- A cross member that ties the two uprights of a locker's leg frame just above the casters. On the front frame it is also among the first things to touch an obstacle.
- Uprights: vertical mild steel tubes, 25 outside, axes 360 apart. Datum: midway between them at the bar's height, 19 above the tubes' lower ends.
- Worst load: the robot's drives push with up to 380 N against something at the bar's middle.
- People see it and brush past it: no sharp ends, and the same painted look as the uprights.
- 2,000 a year.

At mid-span 380 N gives at most 380 x 335 / 4 = 32 N m, taking the ends as free to turn. Tube of 22 x 2 has a section modulus of 577 mm³, so the stress is 55 MPa. Mild steel takes that easily and welds to the uprights without fuss.

The bar is deliberately thinner than the 25 mm uprights. Its notched end then wraps only part of their round side, and a weld can run all the way round. At equal diameter the notch would run out to knife edges on the upright's axis.

A 3 mm hole in the underside, 30 from one end, vents the bar. With both ends welded all round, the air shut in a plain bar would swell with the heat and could blow through the last of the weld. The hole is out of sight there, and a level push hardly strains that spot. The bar goes into the jig with its hole down.

Each piece is sawn 346 long, 7 short of each axis, which also blunts the notch's tips. Both ends are notched to the uprights' 25 mm, 335 apart at the closest, so the bar sets the frame's width in the jig. Powder coat follows after welding and covers the whole frame.

The part in build123d (millimetres):

```python
"""Leg bar. It lies along x, with z up; the brief's datum is at (2, 0, 122)."""

import math
from build123d import *

TUBE_D, TUBE_WALL, BAR_D = 25, 2, 22
LEG_X = -178
BOW_X = 182
BAR_Z = 122


def rods(plane, points, d, length, taper=0):
    """Bosses or holes that stand on a plane."""
    return [Solid.make_cone(d / 2, d / 2 - length * math.tan(math.radians(taper)), length, at) if taper else Solid.make_cylinder(d / 2, length, at)
            for at in (Plane(plane.from_local_coords((*p, 0)), z_dir=plane.z_dir) for p in points)]


COPE_SHORT = 5  # the bar's sawn ends stop 2 more than this from the uprights' axes
VENT_D, VENT_END = 3, 30  # lets hot air out while the ends are welded; its distance from a sawn end


def tube(corners, radius=0, d=TUBE_D):
    with BuildPart() as part:
        with BuildLine() as path:
            if radius:
                FilletPolyline(*corners, radius=radius)
            else:
                Line(*corners)
        with BuildSketch(Plane(corners[0], z_dir=Vector(corners[1]) - Vector(corners[0]))):
            Circle(d / 2)
            Circle(d / 2 - TUBE_WALL, mode=Mode.SUBTRACT)
        sweep(path=path.line)
    return part.part


def cope(at, along):
    return rods(Plane(at, z_dir=along).offset(-20), [(0, 0)], TUBE_D, 40)


with BuildPart() as part:
    add(tube([(LEG_X + COPE_SHORT + 2, 0, BAR_Z), (BOW_X - COPE_SHORT - 2, 0, BAR_Z)], d=BAR_D))
    add(cope((LEG_X, 0, BAR_Z), (0, 0, 1)) + cope((BOW_X, 0, BAR_Z), (0, 0, 1)), mode=Mode.SUBTRACT)
    add(rods(Plane.XY.offset(BAR_Z - BAR_D), [(LEG_X + COPE_SHORT + 2 + VENT_END, 0)], VENT_D, BAR_D), mode=Mode.SUBTRACT)  # through the lower wall only

result = part.part
```
